- Pressure tube of a grapple's closing cylinder, at 220 bar.
- Datum: rear end of the tube.
- Rear: a base with a 65 mm disc and a spigot 54.9 mm in diameter, 5 mm long.
- Piston for a 55 mm bore: its rear face travels from 5 to 134.8 mm. Measured from that face, a 42 mm nose takes the first 7 mm, the seal lies at 11 to 15.2 and the guide band at 18 to 27.7.
- Front: a gland from 169 mm on. It seals on the bore at 170.5 to 175.9 mm, then has an M58 × 1.5 thread, and its 65 mm head rests on the tube's end at 194 mm.
- Two port bosses, 22 mm across, on top, centred at 13 and 163 mm.
- Room: 70 mm between levers.
- 200 a year.

The tube is S355, because base and port bosses are welded to it. It is bored, threaded, and honed only after the bosses are on, since their welds pull the bore out of round.

A 65 mm outside diameter leaves 2.5 mm to each lever and a 5 mm wall. At 220 bar the 3.5 mm left under the bosses' flats sees about 22 × 27.5 / 3.5 = 173 MPa.

The 5 mm oil holes sit at 11 and 166 mm, slightly off the middle of their bosses. There the rear hole opens beside the piston's nose, short of the seal, and the front one lies past the guide band at full stroke and ahead of the gland. In work, neither seal nor band crosses a hole edge. On assembly both do: the piston goes in from the front, past the front hole, whose edge is drawn sharp and would cut the seal. That edge must be rounded by 0.5 mm inside the bore before the piston goes in; the guide band still stops 0.5 mm short of it. Flats 1.5 mm deep seat the bosses.

The full bore runs to 177 mm, 1 mm past the gland's sealing zone. A cone then leads up to the thread, so the seal slides in without being cut.

The part in OpenSCAD (millimetres):

```openscad
// Cylinder barrel, along z from its rear end; its top, with the port bosses' flats, faces +x.

$fn = 192;
eps = 0.01;

GLAND_THREAD = [58, 1.5, 56.5];
LEAD_IN = 1;
BORE = 55;
BARREL_D = 65;
BARREL_L = 194;
GLAND_IN = 25;
GLAND_SPIGOT = 11;
THREAD_RELIEF = 3;
BARREL_PORTS = [13, 163];
PORT_FLAT = 31;
PORT_FLAT_L = 24;
OIL_WAY = 5;
BARREL_WAYS = [11, 166];  // beyond the piston's seal and guide band at both ends of the stroke
PORT_D = 22;

BARREL_THREAD_AT = BARREL_L - GLAND_IN + GLAND_SPIGOT + 1.5 * LEAD_IN;  // the honed bore runs on past the gland's sealing zone
relief = BARREL_THREAD_AT - THREAD_RELIEF;

// A turned piece from the (diameter, z) corners of its half section.
module turned(points) {
    rotate_extrude()
        polygon([for (p = points) [p[0] / 2, p[1]]]);
}

// An oil way from the port's flat into the bore.
module oil_way() {
    depth = PORT_FLAT - BORE / 2 + 2;
    translate([PORT_FLAT + eps, 0, 0])
        rotate([0, -90, 0])
            cylinder(d = OIL_WAY, h = depth + eps);
}

difference() {
    turned([
        [BORE, 0],
        [BARREL_D, 0],
        [BARREL_D, BARREL_L],
        [GLAND_THREAD[0], BARREL_L],
        [GLAND_THREAD[0], relief],
        [GLAND_THREAD[2], relief],
        [BORE, relief - 1.5 * LEAD_IN]
    ]);

    for (z = BARREL_PORTS)
        translate([PORT_FLAT, -BARREL_D / 2, z - PORT_FLAT_L / 2])
            cube([PORT_D, BARREL_D, PORT_FLAT_L]);

    for (z = BARREL_WAYS)
        translate([0, 0, z])
            oil_way();
}
```
